Along each side of a 5 t transfer cart runs a main beam that carries the deck edge, the cross beams and one drive-wheel bearing. Measured from the cart's centre and the floor, the deck's underside is at z = 542 mm, the cross beams end at x = 905, the side skirt's inner face is at x = 980, and the folded skirt corners begin at y = ±2,635; castor wheels 300 mm high swing underneath, and a bearing foot 50 mm wide, centred on x = 930 at y = 1,850, is bolted to a block welded below the beam. Between supports at y = -2,300 and 1,850 it takes 12.6 kN m from the payload and about 3 kN m from the cart's weight, in a dry hall, and 80 are made a year.

Bending sets the depth, and the 75 mm between cross beams and skirt sets the width. A standard S235 channel, UPN 200, fills that width. It is rolled with a web of 8.5 mm and flanges that taper on the inside, 11.5 mm thick at mid-width. Its section modulus is 191,000 mm³, so 15.6 kN m gives 82 MPa. The program simplifies it to 9 mm all round; that section has 168,000 mm³ and would see 93 MPa. The cart's lifting lugs, drawn 182 mm high to fill the space between 9 mm flanges, must be trimmed to the taper before they are welded in.

The web faces inboard, where the cross beams can be welded square to a flat surface. The flanges point outward: the upper one carries the deck edge, the lower one gives the bearing block a flat seat, and their tips meet the skirt.

At 200 mm deep, the underside lies at z = 342, which is 42 mm above the castor wheels. The beam is 5,270 mm long and stops where the folded skirt corners begin, so its square flanges stay out of the bends. Two saw cuts finish it; it needs no holes.

The part in CadQuery (millimetres):

```python
"""Outer beam, drawn about its own middle: Z runs along the cart, X points up and Y outward, with the web's back on y = 0.

On the cart the origin lies at x = 905, y = 0, z = 442; the other side's beam is the same part, turned round.
"""

import cadquery as cq

DECK_L = 5500
OVERHANG = 15
SKIRT_RETURN = 100
SKIRT_Y = DECK_L / 2 - OVERHANG
BEAM_H, BEAM_W, BEAM_T = 200, 75, 9
OUTER_L = 2 * (SKIRT_Y - SKIRT_RETURN)


def channel(height, flange, wall):
    outer, inner = height / 2, height / 2 - wall
    return cq.Workplane("XY").polyline([
        (-outer, 0),
        (outer, 0),
        (outer, flange),
        (inner, flange),
        (inner, wall),
        (-inner, wall),
        (-inner, flange),
        (-outer, flange),
    ]).close()


beam = channel(BEAM_H, BEAM_W, BEAM_T).extrude(OUTER_L / 2, both=True)

result = beam
```
